A Hall sensor reads a magnet inside an air cylinder through its rear wall. Its housing is wanted, 100 a year. Datum: centre of the cylinder's rear face, x forward, z up; sizes in mm.

- Cylinder body: 35.56 square. 8-32 threads at y 11.1, z -11.1 and at y -11.1, z 11.1. One side of the body is bolted to a flat wall that runs on past the rear face: the side at y 17.78 on one cylinder, at y -17.78 on the other.
- Board: 14 x 17 x 0.8, corners 2.5, centred at y 0, z 4.5, parts facing the cylinder and up to 2.5 high. It is bonded in and covered with resin.
- Cable: diameter 4.8, leaving upward, with a crimped ring 5.6 x 2.5 on the sheath's end and three 1 mm cores. A tug must not reach the solder.
- An identical sensor faces this one, on another cylinder whose rear face is 16.2 away. Screw heads are 4.17 high and pass beside each other, so the housing may be 5.9 thick behind the face. Above the body there is room.
- No magnetic metal.

Behind the cylinder there is room for the board but not for a potted 4.8 mm cable. So the housing is an L: a plate 5.2 mm thick over the rear face, and a lip that laps 4.4 mm over the top of the body, where the cable gets 9.6 mm of thickness.

Aluminium leaves the magnet's field alone, and milling suits 100 a year.

The cavity is 14.4 mm wide and 3.8 mm deep. Board and tallest part need 3.3 mm, and 1.4 mm of wall remains behind them. It is open toward the cylinder, so no metal of the housing lies between chip and magnet.

The sheath ends in a well 6.5 mm in diameter and 6.5 mm deep. Resin round the crimped ring takes a tug there. Only the cores go on, through a 2.6 mm hole set back so that it stays inside the plate and meets the cavity. The well's floor is 1.3 mm above the lip's underside.

The screw holes are 4.5 mm, a free fit for 8-32. They let the housing shift 0.17 mm, and shift and tilt together move its top corner up to 0.30 mm sideways. Just as wide as the body, it could stand out past the body's side by that much and hold the body off its wall. So it is 34.8 mm wide, which sets each side 0.38 mm back.

CAD program (build123d, mm):

```python
"""Sensor housing."""

from build123d import *

LEAD = 0.3  # lead-in chamfer
DOWN = (Align.CENTER, Align.CENTER, Align.MAX)
UNC8_CLEAR = 4.5
BODY_W = 35.56
SIDE = BODY_W / 2
PATTERN = 22.23
REAR_THREADS = [(s * PATTERN / 2, -s * PATTERN / 2) for s in (-1, 1)]  # y, z
SENSOR_T, SENSOR_TOP, LIP_L, LIP_Z = 5.2, 25.7, 4.4, SIDE + 0.1
SENSOR_W = 34.8  # narrower than the body, to stay off the body's wall wherever the screw holes let it sit
BOARD_W = 14
BOARD_L = 17
BOARD_R = 2.5
BOARD_Y = 4.5
CAVITY_W, CAVITY_DEPTH, CAVITY_FOOT, CAVITY_HEAD = BOARD_W + 0.4, 3.8, BOARD_Y - BOARD_L / 2 - 0.2, 16.5
CABLE_X = -0.8
WELL_D, WELL_DEPTH = 6.5, 6.5  # the sheath is potted in this well, whose floor lies above the lip's underside
CORE_HOLE, CORE_X = 2.6, -2.1  # leads the cores from the well to the cavity


def bored(d, depth, lead=LEAD):
    """A hole with a lead-in at each current location."""
    Cylinder(d / 2, depth, align=DOWN, mode=Mode.SUBTRACT)
    Cone(d / 2, d / 2 + lead, lead, align=DOWN, mode=Mode.SUBTRACT)


def facing(normal, points):
    """A location at each point, with z along the face's outward normal."""
    return [Plane(p, z_dir=normal).location for p in points]


def cavity_outline():
    """The room for the sensor board, on the housing's seat."""
    with BuildSketch(Plane.YZ, mode=Mode.PRIVATE) as flat:
        with Locations((0, CAVITY_FOOT)):
            RectangleRounded(CAVITY_W, CAVITY_HEAD - CAVITY_FOOT, BOARD_R, align=(Align.CENTER, Align.MIN))
    return flat.sketch


def cable_way(mode):
    """The well for the sheath and the hole for its cores."""
    with Locations((CABLE_X, 0, SENSOR_TOP)):
        Cylinder(WELL_D / 2, WELL_DEPTH, align=DOWN, mode=mode)
    with Locations((CORE_X, 0, SENSOR_TOP)):
        Cylinder(CORE_HOLE / 2, SENSOR_TOP - CAVITY_HEAD + 1, align=DOWN, mode=mode)


with BuildPart() as housing:
    with BuildSketch(Plane.XZ):
        Polygon((-SENSOR_T, -SIDE), (0, -SIDE), (0, LIP_Z), (LIP_L, LIP_Z), (LIP_L, SENSOR_TOP), (-SENSOR_T, SENSOR_TOP), align=None)
    extrude(amount=SENSOR_W / 2, both=True)
    extrude(cavity_outline(), -CAVITY_DEPTH, mode=Mode.SUBTRACT)
    cable_way(Mode.SUBTRACT)
    with Locations(facing((-1, 0, 0), [(-SENSOR_T, y, z) for y, z in REAR_THREADS])):
        bored(UNC8_CLEAR, SENSOR_T)

result = housing.part
```
